The tipping head of a toy dinosaur hangs between two of these parts, which are its pivots and must also make it stay where a child sets it. Measured inward from the outer face of the head's lug, the lug is 2.0 mm thick with a 6.74 mm bore; the body's 6.7 mm bore runs from 2.2 to 6.2 mm, its last 1 mm closed off by a flat 2.3 mm from the axis, and a 1.6 mm pilot for a 2 mm tapping screw (head 3.8 mm) follows. An O-ring of 6.5 x 1.5 mm lies against the lug, a soft disc 10.9 mm across and 2.2 mm thick must cover the screw, the recess round the part is 23.6 mm across in the head above and 20.6 mm in the body below, and a lift by the head puts 2 N on each of the 200,000 parts made a year.

Pivot, ring seat and cover can be one turned shape, so I make it as a single ABS moulding.

- **Trunnion:** it is 6.5 mm across and reaches 6.2 mm in, to the floor of the body's bore. The screw clamps it there and not against the lug, so tightening does not change the friction. A flat 2.2 mm from the axis stops it turning with the head.
- **Ring seat:** the space over the lug is 1.14 mm high, so the 1.5 mm cord is squeezed by about a quarter. The rest of the underside stays 0.1 mm off the lug.
- **Screw:** its head sits 4.6 mm down on a 1.6 mm floor.
- **Outside:** the cap is 20 mm across, which leaves 0.3 mm all round in the body's 20.6 mm recess and 1.8 mm in the head's. A 10.5 mm seat grips the soft disc.
- **Coring:** a ring-shaped channel behind the thick rim evens out the walls.

The part in FreeCAD (millimetres):

```python
"""Cheek cap. The head turns on its trunnion, which is keyed by a flat and screwed to the body. An O-ring is stretched on the trunnion's root, and presses on the head.
Z = 0 is the outer face of the head's lug, and Z points outward, so that depths inward are negative.
CHEEK_FACE, TRUNNION_END and CAP_SEAT are measured from the dinosaur's middle plane."""

import math
import FreeCAD as App
import Part
from FreeCAD import Vector

SMALL = dict(d=2.0, pilot=1.6, clear=2.2, head=4.2, boss=4.2)
CHEEK_FACE = 20.4
TRUNNION_D, TRUNNION_END, TRUNNION_FLAT, CAP_SEAT = 6.5, 14.2, 2.2, 15.8
CAP_PLUG_D, CAP_PLUG_SEAT = 10.5, 2.3
RING_SQUEEZED = 1.2


def half_section(profile):
    """The face to revolve about Z, through corners (radius, z) or (radius, z, fillet)."""
    ends, edges = [], []
    for before, here, after in zip(profile[-1:] + profile, profile, profile[1:] + profile[:1]):
        corner = Vector(here[0], 0, here[1])
        radius = sum(here[2:])
        if not radius:
            ends.append((corner, None, corner))
            continue
        a, b = ((Vector(p[0], 0, p[1]) - corner).normalize() for p in (before, after))
        half = a.getAngle(b) / 2
        run = radius / math.tan(half)
        middle = corner + (a + b).normalize() * (radius * (1 / math.sin(half) - 1))
        ends.append((corner + a * run, middle, corner + b * run))
    for (start, middle, end), following in zip(ends, ends[1:] + ends[:1]):
        if middle is not None:
            edges.append(Part.Arc(start, middle, end).toShape())
        edges.append(Part.LineSegment(end, following[0]).toShape())
    return Part.Face(Part.Wire(edges))


def trunnion_key(at, flat, top):
    """The block above a trunnion's flat, which keeps the cap from turning."""
    return Part.makeBox(10, 5 - flat, 4, Vector(at[0] - 5, at[1] + flat, top - 4))


end, seat, r, well, groove = TRUNNION_END - CHEEK_FACE, CAP_SEAT - CHEEK_FACE, TRUNNION_D / 2, CAP_PLUG_D / 2, RING_SQUEEZED - 0.06
cap = half_section([(SMALL["clear"] / 2, seat), (SMALL["clear"] / 2, end), (r - 0.4, end), (r - 0.07, end + 0.4), (r + 0.02, 0.1), (r + 0.1, 0.3), (r + 0.1, groove),
                    (5.25, groove), (5.3, 0.1), (6.4, 0.1), (6.5, 3), (7.5, 3), (8.4, 1.5), (8.5, 0.1),
                    (10, 0.1), (9.9, 2.2, 1.2), (7.7, 5.1, 0.8), (6.6, 5.1, 0.4), (well, 4.4), (well, CAP_PLUG_SEAT), (2.1, CAP_PLUG_SEAT), (2, seat)])
cap = cap.revolve(Vector(0, 0, 0), Vector(0, 0, 1), 360)
cap = cap.cut(trunnion_key((0, 0), TRUNNION_FLAT, seat - 0.5))

result = cap
Part.show(result)
```
